- Joins a ball nut to the plate that it drives. Two axes of a router use it; 600 a year.
- Datum: the screw's axis, at the middle of the housing's length.
- Nut: body 36 mm, 44 mm long behind its flange. The flange is 58 mm across with flats at 22 mm above and below, and has six holes for M6 on a 47 mm circle: on each side one level with the axis, one 45 degrees above it and one 45 degrees below.
- Driven plate: a flat face 45 mm above the axis, which varies by a few tenths. Its holes for M6 are at 26 mm to each side and 17 mm to each end.
- A steel switch flag is screwed on 32 mm to one side, the right as seen from the flange's end, on one of the axes over 6 mm spacers. Its M4 holes are 14 mm below the axis, at -4 and +16 mm lengthwise, where plus is away from the flange.
- Rubber buffers, 15 mm across with M4 studs, hit the end stops: two on each end.
- Thrust: 1 kN running, 2.5 kN at a standstill.

The nut must sit square and in line, so this is a solid block of 6061-T6, faced and bored: 64 mm wide, 84.5 mm high and 50 mm long. That length holds the whole 44 mm nut body in one 36 mm bore.

The top stops at 44.5 mm. A 0.5 mm shim, picked at assembly, fills the gap to the plate and brings the nut in line with its screw.

At 2.5 kN the 45 mm lever tips the block with 113 N m. Across screws 34 mm apart that is about 1.7 kN for each M6. Their threads are 15 mm deep, as aluminium needs more length than steel.

The buffers sit 32 mm below the axis, 10 mm to each side. There they clear the flange's flat by 2.5 mm, and the block reaches down 40 mm to back them fully.

CAD program (FreeCAD, mm):

```python
"""Nut housing."""

import FreeCAD as App
import Part
from FreeCAD import Vector

BACK, UP = Vector(0, 1, 0), Vector(0, 0, 1)
LEFT = Vector(-1, 0, 0)
DOWN = Vector(0, 0, -1)
SIDES = (-1, 1)


def pair(half, middle=0):
    return (middle - half, middle + half)


def grid(xs, ys, zs):
    """Every combination of the given values, as points."""
    return [Vector(x, y, z) for x in xs for y in ys for z in zs]


PITCH = {3: 0.5, 4: 0.7, 5: 0.8, 6: 1, 8: 1.25, 10: 1.5}
CORE = {3: 2.5, 4: 3.3, 5: 4.2, 6: 5, 8: 6.8, 10: 8.5}
LEAD_IN = 0.5

# The screw runs along z toward the motor; y points away from its seat.
NUT_D, NUT_BOLT_CIRCLE = 36, 47  # DIN 69051 form B
NUT_SCREW = 6
HALF, ABOVE, BELOW, LENGTH = 32, 45, 40, 50  # half width, above and below the axis, length
SCREW_PITCH = 34
BUFFER_AT = (pair(10), (-32,))  # x and y of the buffers on each end face of the housing
SHIM_T = 0.5

NUT_SCREWS = [App.Rotation(UP, angle).multVec(Vector(NUT_BOLT_CIRCLE / 2, 0, -LENGTH / 2))
              for angle in (-45, 0, 45, 135, 180, 225)]
HOUSING_SCREWS = grid(pair(26), (ABOVE - SHIM_T,), pair(SCREW_PITCH / 2))
DOG_SCREWS = grid((-HALF,), (-14,), (-4, 16))


def block(x, y, z):
    """A box between the given limits."""
    return Part.makeBox(x[1] - x[0], y[1] - y[0], z[1] - z[0], Vector(x[0], y[0], z[0]))


def holes(points, way, d, depth):
    """Holes in a face that looks along way."""
    return [Part.makeCylinder(d / 2, depth, p, way * -1) for p in points]


def tapped(points, way, size, depth):
    """Blind threads, drilled three pitches deeper."""
    return holes(points, way, size, depth) + holes(points, way, CORE[size], depth + 3 * PITCH[size])


def seats(points, way, d, depth):
    """H7 bores with a lead-in."""
    lead_ins = [Part.makeCone(d / 2 + LEAD_IN, d / 2, LEAD_IN, p, way * -1) for p in points]
    return holes(points, way, d, depth) + lead_ins


def nut_housing():
    housing = block(pair(HALF), (-BELOW, ABOVE - SHIM_T), pair(LENGTH / 2))
    cuts = seats([Vector(0, 0, -LENGTH / 2)], DOWN, NUT_D, LENGTH)
    cuts += tapped(NUT_SCREWS, DOWN, NUT_SCREW, 12)
    cuts += tapped(HOUSING_SCREWS, BACK, 6, 15)
    cuts += tapped(DOG_SCREWS, LEFT, 4, 9.5)
    for s in SIDES:
        cuts += tapped(grid(*BUFFER_AT, (s * LENGTH / 2,)), UP * s, 4, 9)
    for tool in cuts:
        housing = housing.cut(tool)
    return housing.removeSplitter()


result = nut_housing()
Part.show(result)
```
